- Base of a delivery robot; 3,000 a year.
- Datum: floor between the drive wheels; x across, y back, z up. Top face at z 32.
- On it: posts, M6, (±40, -92), (±140, 228), (±144, 48); castor beam, M6, (±48, 168/192); wheel brackets, M5, (±103.4/±138.6, -97/-38); battery runners, M5, (±45, -45/115); battery cover, M4, (±86, -45/90); sensor bridge, M4, (±22, -239); resistor, M4, (±18.5, -192.5/-157.5).
- Beneath: contact block, M3, (0, 210/252), with live studs at (±36, 218/246) and tags at (19, 240), (-19, 224).
- Passing through: tyres 165 x 46 at (±185, 0), rocking; castors sweeping 59.5 mm round (±134, 149) and (±112, -180), the latter shifting ±7.
- Axle screws need access below (±137, 0).
- Panels screw on from outside, M4: (±52/±78, -252, 52), (±78, 252, 52), (±209, ±102, 41), (±216.7, -135, 41) 10° forward, (±204.8, 193, 41) 23° back.
- Load: 700 N midway between supports at y -95 and 149, doubled by bumps.

One sheet has to carry the robot, let six wheels through and hold the panels' screws. Laser-cut S235 does all three, with tabs folded up from its edge, and powder coat against wet floors.

The openings leave a neck 244 mm wide between the wheels. There 700 N over 244 mm give 700 x 244 / 4 / (244 x 4² / 6) = 66 MPa in 4 mm, and 131 MPa with bumps. In 3 mm it would be 233 MPa, just short of the steel's yield.

The castor openings have a radius of 61.5 mm, 2 mm more than the sweep. The front ones are 14 mm longer for the shift and run out to the corners. The front tabs' roots reach 2.5 mm into them at (±86, -240). A front castor shifts forward only as it rises, and so clears these corners by 5 mm. Smaller openings give a key access to the axle screws and keep steel away from the live studs.

Twelve tabs take the panels. Each front one is 42 mm wide, so that it holds two screws. 4 mm is enough to tap M4 directly, so the tabs need no nuts.

The model, in CadQuery:

```python
"""Bottom plate. Its underside lies at z = 0 here, 28 mm above the floor."""

import math
import cadquery as cq

BUMPER_ENDS = {-1: (216.7, -135, -10), 1: (204.8, 193, 23)}  # the screws at a bumper's ends: x, y and the angle at which they look out
PLATE_Z, PLATE_T = 28, 4
BUMPER_TAB_Y, BUMPER_SCREW_X, BASE_SCREW_X, BUMPER_SCREW_Z = 252, 78, 52, 52
SKIRT_TAB_X, SKIRT_SCREW_Y, SKIRT_SCREW_Z, TAB_TOP = 209, 102, 41, 60
END_TAB_W, END_TAB_TOP = 14, 47.5
TRACK = 370
TYRE_D = 165
ARM_X = 137
ARM_L = 95
CROSS_PIN_L = 32.2
CHEEK_T = 3
CHEEK_SCREW_IN = 16
CHEEK_SCREW_Y = (-2, 57)
CHEEK_X = [ARM_X + s * (CROSS_PIN_L + CHEEK_T) / 2 for s in (-1, 1)]
CASTOR_D = 75
CASTOR_TRAIL = 22
CASTOR_ROOM, CASTOR_SHIFT = CASTOR_TRAIL + CASTOR_D / 2 + 2, 7  # the radius of a castor's opening, 2 mm more than its sweep, and how far a front castor shifts fore and aft
FRONT_CASTOR, REAR_CASTOR = (112, -180), (134, 149)
BEAM_Y = 180
BEAM_PITCH = (96, 24)
POSTS = [(40, -92), (140, 228), (144, 48)]
BATTERY_Y = 35
RUNNER_X = 45
RUNNER_PITCH = 160
BOX_SCREW_X = 86
BOX_SCREW_Y = (-45, 90)
BRIDGE_SCREWS = [(-22, -239), (22, -239)]
RESISTOR_Y = -175
RESISTOR_PITCH = (37, 35)
PAD_AT = (48, 232)
PAD_STUDS, PAD_TAG = [(-12, -14), (-12, 14)], (-29, 8, 12)
BLOCK_SCREWS = [(0, 210), (0, 252)]
X, Y, Z = cq.Vector(1, 0, 0), cq.Vector(0, 1, 0), cq.Vector(0, 0, 1)


def both(points):
    """Each point on the left, then on the right."""
    return [(s * p[0], *p[1:]) for s in (1, -1) for p in points]


def grid(across, along, y0=0):
    return [(x * across / 2, y0 + y * along / 2) for x in (-1, 1) for y in (-1, 1)]


def oval(angle, fullness):
    c, s = math.cos(math.radians(angle)), math.sin(math.radians(angle))
    r = (abs(c) ** fullness + abs(s) ** fullness) ** (-1 / fullness)
    return r * c, r * s


def oval_points(half, front, back, fullness, count):
    spots = [oval(a, fullness[0 < a < 180]) for a in (360 * k / count - 90 for k in range(count))]
    return [(half * u, v * (back if v > 0 else front)) for u, v in spots]


def plan(half, front, back, fullness=(3.2, 3.6)):
    """The robot's plan in arcs, for plates."""
    p = oval_points(half, front, back, fullness, 40)
    outline = cq.Workplane("XY").moveTo(*p[-1])
    for k in range(0, 40, 2):
        outline = outline.threePointArc(p[k], p[k + 1])
    return outline.close()


def window(points, width, height, radius):
    """Cutters for rectangular openings with round corners."""
    return cq.Workplane("XY").pushPoints(points).rect(width, height).extrude(PLATE_T).edges("|Z").fillet(radius)


def bore(body, points, d):
    """Round holes through the plate."""
    return body.cut(cq.Workplane("XY").pushPoints(points).circle(d / 2).extrude(PLATE_T))


def fold_tabs(body, t, spots, way, width, tip, root=None):
    """Tabs folded from a plate's edge, with reliefs. Their outer faces stand at spots, look outward along way and end at height tip."""
    root = root or 2 * t + 4
    for x, y in spots:
        spot = cq.Vector(x, y, 0)
        out = way * math.copysign(1, spot.dot(way))
        side = cq.Workplane(cq.Plane(spot, out, out.cross(Z)))
        relief = (
            side.workplane(offset=-width / 2 - t)
            .polyline([(-root, -1), (120, -1), (120, t + 1), (-root, t + 1)])
            .close()
            .extrude(width + 2 * t)
        )
        tab = (
            side.workplane(offset=-width / 2)
            .moveTo(-root, 0)
            .lineTo(-2 * t, 0)
            .tangentArcPoint((2 * t, 2 * t))
            .lineTo(0, tip)
            .lineTo(-t, tip)
            .lineTo(-t, 2 * t)
            .tangentArcPoint((-t, -t))
            .lineTo(-root, t)
            .close()
            .extrude(width)
        )
        body = body.cut(relief).union(tab)
    return body


BOX_SCREWS = both([(BOX_SCREW_X, y) for y in BOX_SCREW_Y])
RUNNER_SCREWS = grid(2 * RUNNER_X, RUNNER_PITCH, BATTERY_Y)
CHEEK_SCREWS = both([(x - CHEEK_SCREW_IN, y - ARM_L) for x in CHEEK_X for y in CHEEK_SCREW_Y])

ends = []
for x, y, angle in BUMPER_ENDS.values():
    a = math.radians(angle)
    for s in (1, -1):
        ends.append(((s * x, y), cq.Vector(s * math.cos(a), math.sin(a), 0)))

plate = plan(216, 261, 264, (3.2, 3.8)).extrude(PLATE_T)
plate = plate.cut(window(both([(TRACK / 2 + 13, 0)]), 80, TYRE_D - 9, 8))
plate = plate.cut(window(both([(ARM_X + 10, 0)]), 50, 50, 6))  # for a key on the axle screws
plate = plate.cut(cq.Workplane("XY").pushPoints(both([REAR_CASTOR])).circle(CASTOR_ROOM).extrude(PLATE_T))
plate = plate.cut(
    cq.Workplane("XY")
    .pushPoints(both([FRONT_CASTOR]))
    .slot2D(2 * CASTOR_SHIFT + 2 * CASTOR_ROOM, 2 * CASTOR_ROOM, 90)
    .extrude(PLATE_T)
)
plate = plate.cut(  # the front openings run out to the corners
    cq.Workplane("XY")
    .pushPoints(both([(FRONT_CASTOR[0] + 55, FRONT_CASTOR[1] - 70)]))
    .rect(154, 170)
    .extrude(PLATE_T)
)
plate = plate.cut(window(both([(PAD_AT[0] + (PAD_STUDS[0][0] + PAD_TAG[0]) / 2, PAD_AT[1])]), 30, 42, 4))  # the pads' studs and tags are live

for spot, way in ends:
    plate = fold_tabs(plate, PLATE_T, [spot], way, END_TAB_W, END_TAB_TOP - PLATE_Z, 16)
for spot, width in ((((BUMPER_SCREW_X + BASE_SCREW_X) / 2, -BUMPER_TAB_Y), 42), ((BUMPER_SCREW_X, BUMPER_TAB_Y), 20)):
    plate = fold_tabs(plate, PLATE_T, both([spot]), Y, width, TAB_TOP - PLATE_Z)
plate = fold_tabs(plate, PLATE_T, grid(2 * SKIRT_TAB_X, 2 * SKIRT_SCREW_Y), X, 18, TAB_TOP - PLATE_Z)

# the screws in the tabs: where they enter the outer face, and the way it looks
seats = [((x, y, SKIRT_SCREW_Z - PLATE_Z), way) for (x, y), way in ends]
seats += [((x, y, BUMPER_SCREW_Z - PLATE_Z), Y * -1) for x, y in both([(BASE_SCREW_X, -BUMPER_TAB_Y)])]
for s in (-1, 1):
    seats += [((x, y, BUMPER_SCREW_Z - PLATE_Z), Y * s) for x, y in both([(BUMPER_SCREW_X, s * BUMPER_TAB_Y)])]
    seats += [((s * SKIRT_TAB_X, y, SKIRT_SCREW_Z - PLATE_Z), X * s) for y in (-SKIRT_SCREW_Y, SKIRT_SCREW_Y)]
for point, way in seats:
    plate = plate.cut(cq.Workplane(cq.Plane(point, normal=way)).circle(4 / 2).extrude(-5))

plate = bore(plate, BRIDGE_SCREWS + grid(*RESISTOR_PITCH, RESISTOR_Y), 4)
plate = bore(plate, BLOCK_SCREWS, 3)
plate = bore(plate, BOX_SCREWS, 4.5)
plate = bore(plate, both(POSTS) + grid(*BEAM_PITCH, BEAM_Y), 6.6)
plate = bore(plate, CHEEK_SCREWS + RUNNER_SCREWS, 5.5)

result = plate
```
